On an alternator's rotor, copper wire is wound directly round each of four poles. At the pole's ends the wire would turn over the sharp edges of a metal end plate. Put something between them that gives the wire a soft turn and insulates it.

Radii are from the shaft line. The pole is 78 mm wide, and a 0.5 mm paper liner covers each flank. Its straight flank runs from a radius of 53 mm to 98 mm, and the coil occupies 54 to 97 mm. The part lies flat against the end plate. No pole shoe reaches over it there, so only the coil and its varnish hold it.

The rotor turns at 1500 rpm, and the winding runs hot. There are two to a pole, so 2,400 a year.

What the wire needs is a rounded, insulating end to the pole. Pultruded glass-fibre bar can be ordered with round edges, so each piece takes only a saw cut. It neither conducts nor softens like a common plastic, though a heat run must confirm its limit.

The bar is 79 mm wide, which is the pole plus its two liners, so the wire runs from flank to end without a step. Its edges have a radius of 3 mm. With a thickness of 8 mm, both edges get their full radius and 2 mm of flat remains between them.

The cut length is 45 mm, the height of the pole's flank. It stands 1 mm beyond the coil at each side, so no turn slips off the end.

The piece weighs about 54 g. At speed it pulls outwards with 0.054 x 157² x 0.0755 = 100 N, little for a varnished face of 79 x 43 mm under a tight coil.

CAD program (CadQuery, mm):

```python
"""Coil former."""

import cadquery as cq

POLE_WIDTH = 78
POLE_ROOT = 53
SHOE_R = 98
POLE_LINER_T = 0.5
FORMER_T = 8


def make_coil_former():  # rounds the pole's end for the wire
    return (
        cq.Workplane("XY", origin=(0, 0, POLE_ROOT))
        .rect(FORMER_T, POLE_WIDTH + 2 * POLE_LINER_T)
        .extrude(SHOE_R - POLE_ROOT)
        .edges("|Z")
        .fillet(3)
    )


result = make_coil_former()
```
